This is the lower body half of a palm-sized indoor quadcopter, 200,000 a year; sizes are in mm from the ground under its middle, z up, nose toward −y. It meets the upper half at z 19.8 and carries four arms (bore 3.4, z 18.05 to 21.95, motor leads out of the hub) that swing 119° from open, 31° off crosswise, about uprights at (±20.3, ±27), where the upper half has seats at z 22.7 and 1.6 screws come down (two 1.4 screws more hold it at (±11.8, −31.4), their heads seated at z 23.8); a flight board 26 wide (y −21 to 15.5, underside z 20.5) with two 1.4 screws at (±10.6, −13.1), a 1.2 notch in each side at y 8 and a 3 mm lamp that looks out through the belly at (1.7, −13.5); a 0.7 W video board 20 wide (y −34.5 to −21.5, underside z 18.8); a camera bezel with a 7.3 neck and a 9.2 flange, flat-sided in its upper half, at (0, −33.5, 11.8), looking 20° down; and a battery 23 wide (y −11 to 38.4, z 8.8 to 18.5) that slides out rearward, has 1.6 bevels on its lower edges and must not enter upside down. A landing puts 5 N upward on an arm, 20 from its pivot.

Six kinds of neighbour have to be located in one thin shell, so I mould it in ABS with 1 mm walls, parted at z 19.8. Each pivot is a 3.3 mm boss that ends at z 22.7, 0.75 mm above the arm. The screw therefore pulls the upper half onto the boss and the arm stays free. The landing's 5 × 20 = 100 N mm goes into the cheek under the arm and the one above it.

Ribs guide the battery's sides, and two ramped lips hold its nose down. Windows in the belly let the mould reach under those lips, so they need no slide. Two 45° keys in the bay's mouth pass only the battery's bevelled edges.

The lens seat does need a slide. It flares from 7.4 to 8.4 mm so that a level slide draws out of the tilted hole. Two ribs behind it keep the bezel upright. Six belly slots, 87 mm² together, let in cooling air for the video board.

CAD program (build123d, mm):

```python
"""Chassis."""

import math
from build123d import *

WALL = 1
DRAFT = math.tan(math.radians(1))
RIB_DRAFT = math.tan(math.radians(0.6))
GAP = 0.1  # between neighbouring mouldings
LEAD_IN = 0.3
BOW = "bow"  # marks the middle of an arc in an outline
PIVOT_X, PIVOT_Y = 20.3, 27
OPEN = 31  # the open arm's angle from crosswise
CORNERS = {"front left": (1, -1, 61), "front right": (-1, -1, -59), "rear left": (1, 1, -33), "rear right": (-1, 1, 40)}
BELLY = 7.5
CHINE = 12.2
BAND = 17.8
SEAM = 19.8
NOSE = [(0, -39.1, BOW), (10.8, -38.5), (15.3, -32.6), (15.9, -27), (15.9, -6.5)]
TAIL = [(15.9, 14.5), (13.9, 38.5, 6), (0, 39.2, BOW)]
HULL = [*NOSE, (15, 0), (15, 3.5), *TAIL]
TUB = [(11.4, -34.4), (15.5, -28.3), (15.5, -6.5), (14.6, 0), (14.6, 3.5), (15.5, 14.5), (12.9, 35.8)]
KEEL = [(9, -28), (12.3, -23.5), (12.3, -6.5), (12.3, 0), (12.3, 3.5), (12.3, 14.5), (12.3, 35.7)]
LUG = [(12.8, 16.2), (24.4, 22.8), (25.5, 26.6), (24.3, 30.3), (21.2, 32.2), (12.8, 31.1)]
LUG_BOTTOM, LUG_FLOOR, LUG_ROOF, LUG_TOP = 17, 18, 22, 23.5
LUG_POST_X, LUG_WINDOW_Y = 16.4, 22
BOSS_D, BOSS_SPIGOT = 3.3, 0.7
COLLAR_H = 0.6
COLLAR_RECESS = 0.35
PIVOT_SCREW = (1.6, 5, 3.0, 1.33)  # thread, length, head across, head high
SMALL_SCREW = (1.4, 5, 2.7, 1.16)
PILOT = 0.8  # of the thread
NOSE_SCREWS = [(s * 11.8, -31.4) for s in (1, -1)]
NOSE_SCREW_Z = 23.8
SCREW_BOSS_D = 2.9
ARM_W = 6
HUB_R = 3.8
STOP_FROM = 2.8  # where the open stop begins to bear
LENS_AT, LENS_DIP = (0, -33.5, 11.8), 20
CAMERA = Plane(LENS_AT, x_dir=(1, 0, 0), z_dir=(0, -math.cos(math.radians(LENS_DIP)), -math.sin(math.radians(LENS_DIP))))
CHIN_R = 5.7
BEZEL_D = 7.4
CHIN_DEPTH, CHIN_WALL, BEZEL_FLANGE_D = 9, 1.1, 9.2
BEZEL_GUIDE_Y = -30.5
BEZEL_GUIDE_TOP = 16.5
LENS_SEAT_D = 8.4  # at the chin's face, flared for the mould's slide
POST_X, POST_Y, POST_BOTTOM = (10.7, 12.3), -35.8, 11.9
GRILLE_X, GRILLE_PITCH, GRILLE_COUNT, GRILLE_R = 6.6, 1.1, 4, 0.4
VENT_PITCH, VENT_COUNT, VENT_Y, VENT_L, VENT_W = 2.5, 6, -21.4, 10, 1.5  # under the video board
BOARD_W = 26
BOARD_T = 0.8
BOARD_Z = 20.5
BOARD_TOP = BOARD_Z + BOARD_T
BOARD_SCREWS = [(s * 10.6, -13.1) for s in (1, -1)]
NOTCH_X = 12.1
NOTCH_Y = 8
LAMP_AT = (1.7, -13.5)
LAMP_D = 3
VIDEO_Y = (-34.5, -21.5)
VIDEO_Z = BAND + WALL
VIDEO_POST_X = 8.3
PACK_W, PACK_Y, PACK_Z = 23, (-11, 38.4), (8.8, 18.5)
PACK_BEVEL, KEY_Y = 1.6, 32  # only the battery's bevelled edges pass the two keys in the bay's mouth
BAY_PLAY = 0.2
BAY_X, BAY_TOP = PACK_W / 2 + BAY_PLAY, PACK_Z[1] + BAY_PLAY
BAY_RIBS, RAIL_X = (-4, NOTCH_Y, 19), 8
MOUTH_FROM = 29
LIP_X, LIP_Y, LIP_RAMP = 10.6, (-6.5, -1.5), (2.5, 0.9)  # two ramped lips hold the battery's nose down before it meets the flight board's battery plug
LOW = (Align.CENTER, Align.CENTER, Align.MIN)
HIGH = (Align.CENTER, Align.CENTER, Align.MAX)


def level(z):
    return Plane.XY.offset(z)


def whole(half):
    """A symmetric outline from its left half."""
    return [*half, *[(-x, *rest) for x, *rest in reversed(half) if x]]


def placed(corners, side, end):
    """A rear left outline, mirrored to another corner of the craft."""
    return [(side * x, end * y) for x, y in corners][:: side * end]


def outline(corners, at=Plane.XY, inset=0):
    """A sketch through anticlockwise corners, moved inward by inset. A third value rounds a corner or bows an edge."""
    points = []
    for before, here, after in zip(corners[-1:] + corners, corners, corners[1:] + corners[:1]):
        a, b = (Vector(p[1] - q[1], q[0] - p[0]).normalized() for p, q in ((before, here), (here, after)))
        points.append(Vector(*here[:2]) + (a + b) * (inset / (1 + a.dot(b))))
    kinds = [corner[2] if len(corner) > 2 else 0 for corner in corners]
    with BuildSketch(at) as sketch:
        with BuildLine():
            for k, point in enumerate(points):
                if kinds[k - 1] == BOW:
                    ThreePointArc(points[k - 2], points[k - 1], point)
                elif kinds[k] != BOW:
                    Line(points[k - 1], point)
        make_face()
        for point, radius in zip(points, kinds):
            if radius and radius != BOW:
                fillet(sketch.vertices().sort_by_distance(point)[0], radius - inset)
    return sketch.sketch


def rectangle(xs, ys):
    (x0, x1), (y0, y1) = sorted(xs), sorted(ys)
    return [(x0, y0), (x1, y0), (x1, y1), (x0, y1)]


def about(middle, width):
    return middle - width / 2, middle + width / 2


def prism(corners, root, tip, inset=0, slope=0):
    """An outline extruded from height root to height tip, narrowing by the slope of its draft."""
    with BuildPart() as body:
        extrude(outline(corners, level(root), inset), tip - root, dir=(0, 0, 1))
        if slope:
            draft(body.faces().sort_by(Axis.Z)[1:-1], level(root), math.copysign(1, tip - root) * math.degrees(math.atan(slope)))
    return body.part


def block(xs, ys, zs):
    return prism(rectangle(xs, ys), *zs)


def rib(xs, ys, root, tip):
    """A drafted rib with these sizes at its tip."""
    return prism(rectangle(xs, ys), tip, root, slope=-RIB_DRAFT)


def pin(at, d, root, tip, slope=RIB_DRAFT, lead=0):
    """A drafted boss, peg or core pin, d across at its tip, which has a lead-in."""
    way = math.copysign(1, tip - root)
    end = [(d / 2, tip - way * lead), (d / 2 - lead, tip)] if lead else [(d / 2, tip)]
    return turned([(0, root), (d / 2 + slope * abs(tip - root), root), *end, (0, tip)], at)


def turned(profile, at=(0, 0), start=0, arc=360):
    """A profile (radius, z) turned about an upright axis."""
    with BuildPart() as body:
        with BuildSketch(Plane((*at, 0), x_dir=Vector(1, 0).rotate(Axis.Z, start), z_dir=Vector(0, -1).rotate(Axis.Z, start))):
            with BuildLine():
                Polyline(*profile, close=True)
            make_face()
        revolve(axis=Axis((*at, 0), (0, 0, 1)), revolution_arc=arc)
    return body.part


def across(profile, at, width):
    """A profile on the plane at, extruded to both sides."""
    with BuildPart() as body:
        with BuildSketch(at):
            with BuildLine():
                Polyline(*profile, close=True)
            make_face()
        extrude(amount=width / 2, both=True)
    return body.part


def along(profile, ys):
    """A profile (x, z) that runs fore and aft between two values of y."""
    return across(profile, Plane.XZ.offset(-sum(ys) / 2), abs(ys[1] - ys[0]))


def pilot_hole(screw, at, head_z, mouth_z):
    """The cored hole of a thread-forming screw, with its lead-in."""
    r, floor = PILOT * screw[0] / 2, head_z - screw[1] - 0.6
    taper = RIB_DRAFT * (mouth_z - floor) / 2
    return turned([(0, floor), (r - taper, floor), (r + taper, mouth_z - 0.2), (r + 0.2, mouth_z), (0, mouth_z)], at)


PIVOTS = [(side * PIVOT_X, end * PIVOT_Y) for side, end, _ in CORNERS.values()]
PIVOT_SCREW_Z = LUG_TOP + COLLAR_H - COLLAR_RECESS


def lug_slot():
    """The room in which an arm swings. Its far wall is the open stop, and it opens into the body for the leads."""
    way = Vector(1, 0).rotate(Axis.Z, OPEN)
    flank = Vector(PIVOT_X, PIVOT_Y) + way.rotate(Axis.Z, 90) * (ARM_W / 2 + 0.02)
    near, far = flank + way * STOP_FROM, flank + way * 10
    inside = LUG[0][0] - 1
    return [(LUG_POST_X, LUG[0][1]), (far.X, LUG[0][1]), (far.X, far.Y), (near.X, near.Y), (PIVOT_X - 0.5, PIVOT_Y + HUB_R + 2 * GAP), (inside, LUG[-1][1] - WALL - 0.15), (inside, LUG_WINDOW_Y), (LUG_POST_X, LUG_WINDOW_Y)]


def tub(wall=0, top=BAND):
    """The belly under the band, or with wall the room inside it."""
    rows = ((TUB, top, wall + DRAFT * (BAND - top)), (TUB, CHINE + 0.55 * wall, wall + DRAFT * (BAND - CHINE)), (KEEL, BELLY + wall, 0.55 * wall))
    with BuildPart() as body:
        loft([outline(whole(half), level(z), inset) for half, z, inset in rows], ruled=True)
        with Locations(CAMERA.offset(-CHIN_WALL if wall else 0)):
            Box(2 * (CHIN_R + wall), 4 * CHIN_R, CHIN_DEPTH, align=LOW, mode=Mode.SUBTRACT)  # the lens looks out here
    return body.part


def chin(wall=0):
    """The round housing of the lens, or with wall the room inside it."""
    r, high = CHIN_R - wall, 9 if wall else 6.8
    with BuildPart() as body:
        with BuildSketch(CAMERA.offset(-CHIN_WALL if wall else 0)):
            with BuildLine():
                ThreePointArc((-r, 0), (0, -r), (r, 0))
                Polyline((r, 0), (r + DRAFT * high, high), (-r - DRAFT * high, high), (-r, 0))
            make_face()
        extrude(amount=-CHIN_DEPTH)
        split(bisect_by=level(SEAM if wall else BAND + WALL / 2), keep=Keep.BOTTOM)
    return body.part


def lens_seat():
    """It widens by more than the lens's dip, so that a level slide draws out of it."""
    with BuildPart() as seat:
        with Locations(CAMERA):
            Cone(BEZEL_D / 2, LENS_SEAT_D / 2, CHIN_WALL, align=HIGH)
    return seat.part


def chassis_room():
    with BuildPart() as room:
        add(tub(WALL, BAND + WALL))
        add(prism(whole(HULL), SEAM, BAND + WALL, WALL, DRAFT))
        add(chin(WALL))
    return room.part


def bay_mouth():
    return prism(rectangle(about(0, 2 * BAY_X), (MOUTH_FROM, PACK_Y[1] + 3)), BELLY + WALL, SEAM, 0, -RIB_DRAFT)


def lip_windows():
    """Open from the belly up to the two lips, so that these need no slide."""
    return [rib((s * (LIP_X - 1.4), s * (BAY_X + 0.1)), (LIP_Y[0] - 0.2, LIP_Y[1] + 0.2), BELLY - WALL, BAY_TOP + LIP_RAMP[1]) for s in (1, -1)]


def pack_bevel(side, out=0):
    """What the bevel takes off one lower edge of the battery, or with out all that lies so far beyond the bevel."""
    x, z, leg = PACK_W / 2 + 2, PACK_Z[0] - 2, PACK_BEVEL + 4 - out * math.sqrt(2)
    return along([(side * x, z), (side * (x - leg), z), (side * x, z + leg)], (PACK_Y[0] - 1, PACK_Y[1] + 1))


def lower_lug(side, end):
    rows = ((SEAM, 0), (LUG_BOTTOM + 0.4, 0.04), (LUG_BOTTOM, 0.4))
    with BuildPart() as lug:
        loft([outline(placed(LUG, side, end), level(z), inset) for z, inset in rows], ruled=True)
    return lug.part


floor, outside = BELLY + WALL, HULL[-3][0]
lip = [(LIP_Y[0], BAY_TOP), (LIP_Y[1] - LIP_RAMP[0], BAY_TOP), (LIP_Y[1], BAY_TOP + LIP_RAMP[1]), (LIP_Y[1], BOARD_Z), (LIP_Y[0], BOARD_Z)]
with BuildPart() as chassis:
    # What stands inside: battery guides, board seats, screw bosses and the bezel's guides
    for s in (1, -1):
        for y in BAY_RIBS:
            add(rib((s * (BAY_X + 0.1), s * outside), about(y, WALL), BELLY, PACK_Z[1]))
        add(rib((s * (BAY_X + 0.1), s * (BAY_X + 0.2 + WALL)), LIP_Y, BELLY, BOARD_Z))
        add(rib((s * (BEZEL_FLANGE_D / 2 + 0.09), s * (CHIN_R - GAP)), (TUB[0][1], BEZEL_GUIDE_Y), BELLY, BEZEL_GUIDE_TOP))
        add(rib(about(s * VIDEO_POST_X, WALL), (VIDEO_Y[1] - 1.2, VIDEO_Y[1] + GAP + WALL), BELLY, VIDEO_Z))
    for spots, top in ((BOARD_SCREWS, BOARD_Z), (NOSE_SCREWS, VIDEO_Z)):
        for at in spots:
            add(pin(at, SCREW_BOSS_D + 0.1, BELLY, top))
    add(tub(WALL / 2, BOARD_TOP), mode=Mode.INTERSECT)
    # The shell with its band, chin and lugs
    shell = tub() + prism(whole(HULL), SEAM, BAND, 0, DRAFT) + chin() + [lower_lug(side, end) for side, end, _ in CORNERS.values()]
    add(shell - chassis_room() - bay_mouth())
    add(lip_windows(), mode=Mode.SUBTRACT)
    for side, end, _ in CORNERS.values():
        add(prism(placed(lug_slot(), side, end), LUG_FLOOR, SEAM), mode=Mode.SUBTRACT)
    for at in PIVOTS:
        add(pin(at, BOSS_D - 0.08, LUG_FLOOR, LUG_ROOF + BOSS_SPIGOT, lead=LEAD_IN))
        add(pilot_hole(PIVOT_SCREW, at, PIVOT_SCREW_Z, LUG_ROOF + BOSS_SPIGOT), mode=Mode.SUBTRACT)
    for at in BOARD_SCREWS:
        add(pilot_hole(SMALL_SCREW, at, BOARD_TOP, BOARD_Z), mode=Mode.SUBTRACT)
    for at in NOSE_SCREWS:
        add(pin(at, SCREW_BOSS_D - 0.1, VIDEO_Z, NOSE_SCREW_Z - WALL))
        add(pilot_hole(SMALL_SCREW, at, NOSE_SCREW_Z, NOSE_SCREW_Z - WALL), mode=Mode.SUBTRACT)
    for s in (1, -1):
        add(block((s * (BAY_X + 0.1), s * (BOARD_W / 2 + 0.6)), about(NOTCH_Y, WALL), (PACK_Z[1], BOARD_Z)))
        add(block((s * (NOTCH_X + 0.4), s * (BOARD_W / 2 + 0.6)), about(NOTCH_Y, WALL), (BOARD_Z, BOARD_TOP)))
        add(block(about(s * VIDEO_POST_X, WALL), (VIDEO_Y[1] + GAP, VIDEO_Y[1] + GAP + WALL), (VIDEO_Z, VIDEO_Z + BOARD_T)))
        add(block(about(s * VIDEO_POST_X, WALL), (VIDEO_Y[0] - GAP - WALL, VIDEO_Y[0] - GAP), (VIDEO_Z, VIDEO_Z + BOARD_T)))
        add(block(about(s * RAIL_X, 1), (PACK_Y[0], KEEL[-1][1] - 1), (floor, PACK_Z[0] - 0.05)))
        add(across(lip, Plane.YZ.offset(s * (LIP_X + BAY_X + 0.2) / 2), BAY_X + 0.2 - LIP_X))
        add(pack_bevel(s, BAY_PLAY) & block(about(0, 2 * (BAY_X + LEAD_IN)), (KEY_Y, KEEL[-1][1] - GAP), (floor, CHINE)))
    # The nose: two posts, the ribs beside the lens, and the lens's seat
    for s in (1, -1):
        add(rib([s * x for x in POST_X], (POST_Y, TUB[0][1] + WALL / 2), BAND + 0.2, POST_BOTTOM))
        for k in range(GRILLE_COUNT):
            add(pin((s * (GRILLE_X + k * GRILLE_PITCH), TUB[0][1]), 2 * GRILLE_R - 0.1, BAND + 0.2, CHINE))
    add(lens_seat(), mode=Mode.SUBTRACT)
    with BuildSketch(level(BELLY)):
        with Locations((0, VENT_Y)), GridLocations(VENT_PITCH, 0, VENT_COUNT, 1):
            SlotOverall(VENT_L, VENT_W, rotation=90)
    extrude(amount=WALL, mode=Mode.SUBTRACT)
    with Locations((*LAMP_AT, floor)):
        CounterSinkHole(LAMP_D / 2 + 0.15, LAMP_D / 2 + 0.15 + LEAD_IN, WALL, 90)

result = chassis.part
```
